This door closes the electric box on the side of a wire-cutting machine, where 380 V switchgear has to stay clear of splashed emulsion. Measured from the middle of the opening, on the box's front face, the opening is 420 wide and 320 high in a flat steel frame, and the whole face is 510 x 400. The hinge pins stand 228 to one side, 9 in front of the face and 140 above and below the middle; their tabs reach 8 towards the door. A cam lock with a 19 barrel sits 180 to the other side, and its cam reaches 40. A safety switch 146 below the middle needs its plunger held 13.5 in front of the face while the door is shut. A foam strip 8 wide, squeezed to the same 13.5, seals against the frame, and an M5 stud takes the earth strap. We build 200 a year.

The depth comes first, because the switch and the seal both need a flat surface 13.5 in front of the box. A pan 15 deep in 1.5 sheet gives exactly that inside, and its folded rim stops against the frame. The four folds also stiffen the panel, so it needs no ribs.

I make it 445 x 350. It then laps the frame by 10 at the hinges and by 15 on the other three sides, which leaves the foam a frame to press on. The lock's hole is 19.2, placed 45 from the free edge, so the cam catches 10 behind the frame.

DC01 is cut by laser and folded, which needs no tool of its own at 200 a year. Steel also lets the hinge tabs be welded to the folded edge, and powder coating follows the welding. A 5 mm hole near the hinges takes the earth stud, so the strap stays short as the door swings.

CAD program (FreeCAD, mm):

```python
"""Box door.

The origin lies on the box's front face, at the middle of the door's hinged edge, 220 from the middle of the opening.
x runs to the free edge, -y out of the box and z up, so the hinges are on the left as one faces the door.
"""

import FreeCAD as App
import Part
from FreeCAD import Vector

FAR = Vector(0, 1, 0)
SHEET = 1.5
SHEET_BREAK = 0.2
DOOR_T = 15
LOCK_IN = 45
BOX_W = 510
BOX_H = 400

width, height = BOX_W - 65, BOX_H - 50
relief = 1.5 * SHEET
radius = 2 * SHEET  # outside of the bend
gap = SHEET + 0.2  # from the corner of the door to the end of a wall


def cut_edges(flange):
    """The edges round both skins of a wall, without those of bend reliefs and closed corners."""
    edges = []
    for edge in flange.Edges:
        c = edge.CenterOfMass
        rim = abs(c.y) < 0.01 and edge.Length > DOOR_T
        outer_end = abs(c.z) < 0.01 and abs(c.y - (radius - DOOR_T) / 2) < 0.01
        if rim or outer_end:
            edges.append(edge)
    return edges


def wall(length):
    """A wall along x with its bend; its outer skin is at z = 0 and the door lies toward +z."""
    flange = Part.makeBox(length - 2 * gap, DOOR_T - radius, SHEET, Vector(gap, radius - DOOR_T, 0))
    flange = flange.makeChamfer(SHEET_BREAK, cut_edges(flange))

    start, end = gap + relief, length - gap - relief
    strip = Part.Face(Part.makePolygon([
        Vector(start, -DOOR_T, radius),
        Vector(end, -DOOR_T, radius),
        Vector(end, SHEET - DOOR_T, radius),
        Vector(start, SHEET - DOOR_T, radius),
        Vector(start, -DOOR_T, radius),
    ]))
    bend = strip.revolve(Vector(0, radius - DOOR_T, radius), Vector(1, 0, 0), 90)
    return [flange, bend]


def bore(d, x, z):
    return Part.makeCylinder(d / 2, DOOR_T + 2, Vector(x, -DOOR_T - 1, z), FAR)


floor = Part.makeBox(width - 2 * radius, SHEET, height - 2 * radius,
                     Vector(radius, -DOOR_T, radius - height / 2))

pieces = []
for x, z, angle, length in (
    (0, -height / 2, 0, width),
    (width, -height / 2, -90, height),
    (width, height / 2, 180, width),
    (0, height / 2, 90, height),
):
    place = App.Placement(Vector(x, 0, z), App.Rotation(FAR, angle))
    pieces += [piece.transformed(place.toMatrix()) for piece in wall(length)]

panel = floor.multiFuse(pieces).removeSplitter()
panel = panel.cut(bore(19.2, width - LOCK_IN, 0))  # lock
panel = panel.cut(bore(5, 45, -50))  # earth stud

result = panel
Part.show(result)
```
